Two arms, one on each side of a 160 mm nose wheel, form the trailing fork of a light unmanned aircraft; 24 arms are needed a year. Take the knee pivot as datum, x aft and z up. The strut's foot is at x 64, z -25 and the wheel axle at x 140, z -133. At all three points a 12 mm cross pin, 56 mm long and tapped M6, ends square on the arm's inner face. The fork swings up by 17°. At the end of that travel the strut pushes with 3.6 kN and the wheel with 1.2 kN, shared by both arms. Stones, mud and wet grass are normal.

The arm is a flat link with three points, so it is cut from plate and its holes are drilled in a jig to 6.4 mm for the M6 screws.

Bending peaks beside the strut's foot. With the fork fully up, the wheel acts 104 mm behind that point: 1.2 kN x 104 mm / 2 = about 62 N·m in each arm. A strip 22 mm deep and 6 mm thick has 484 mm³, which gives 129 MPa. In 7075-T6 that leaves more than three times to yield, which a part that meets stones and fatigue can use.

The strip runs straight from knee to axle with 11 mm round ends. The strut's foot lies 26 mm off that line, so it gets a lug of its own, 10 mm in radius. The main strip therefore keeps its full depth, with no hole where it bends most. Fillets of 8 mm lead the lug into the strip.

The part in CadQuery (millimetres):

```python
"""Fork arm, seen from the side: x runs aft and y up (the brief's z). The knee pivot lies at (268, 213), not at the origin; z = 0 is the middle of the plate."""

import math
import cadquery as cq

KNEE = (268, 213)
NOSE_AXLE = (408, 80)
STRUT_FOOT = (332, 188)
FORK_T = 6
FORK_R = 11


def arm_between(a, b, r):
    """A plate with two round ends, centred on a and b, and what lies between them."""
    along = math.degrees(math.atan2(b[1] - a[1], b[0] - a[0]))
    middle = ((a[0] + b[0]) / 2, (a[1] + b[1]) / 2, -FORK_T / 2)
    return (
        cq.Workplane("XY", origin=middle)
        .transformed(rotate=(0, 0, along))
        .slot2D(math.dist(a, b) + 2 * r, 2 * r)
        .extrude(FORK_T)
    )


arm = arm_between(KNEE, NOSE_AXLE, FORK_R).union(
    arm_between(STRUT_FOOT, (STRUT_FOOT[0] - 18, STRUT_FOOT[1] - 19), FORK_R - 1)
)
arm = (
    arm.edges("|Z")
    .filter(lambda e: 15 < math.dist((e.Center().x, e.Center().y), STRUT_FOOT) < 25)
    .fillet(8)
)
arm = (
    arm.faces(">Z")
    .workplane(origin=(0, 0, 0))
    .pushPoints([KNEE, STRUT_FOOT, NOSE_AXLE])
    .hole(6.4)
)

result = arm
```
